A quadcopter's 18 g battery is pulled up by a rubber band against a plastic cradle, and needs a soft layer between that stops it sliding. The cradle's flat floor has kerbs 0.8 mm high round a space of 13.6 x 23.6 mm, centred on the pad's own middle. The battery is 17 mm wide and 48 mm long, and its long edges are rounded to 2 mm, so its face is flat over 13 mm of the width. Cheeks beside it reach 4.8 mm from the floor and should still overlap it by 1 mm or more. In a crash it pushes with about 5 N. Over the battery's front end a hard lip of the canopy reaches 1.8 mm from the level of the floor. The layer must stay in the cradle when the battery is taken out. We use 3,000 a year.

Silicone grips the battery's smooth sleeve and gives under knocks. A plain flat shape can be cut from 3 mm strip on a steel-rule die, with no mould.

At 14 x 24 mm the pad is 0.4 mm larger than its space each way, so the kerbs pinch it and it needs no glue. The corners are rounded to 1 mm.

The 3 mm thickness stands 2.2 mm above the kerbs and 1.2 mm above the canopy's lip, so the battery doesn't touch hard plastic when the pad is squeezed. It also leaves 1.8 mm of cheek beside the battery. Whether friction alone holds 5 N depends on the band's pull, which has to be tried.

CAD program (build123d, mm):

```python
"""Battery pad."""

from build123d import *

PAD_W = 14
PAD_L = 24
PAD_T = 3
PAD_R = 1

with BuildPart() as pad:
    with BuildSketch():
        RectangleRounded(PAD_W, PAD_L, PAD_R)
    extrude(amount=PAD_T)

result = pad.part
```
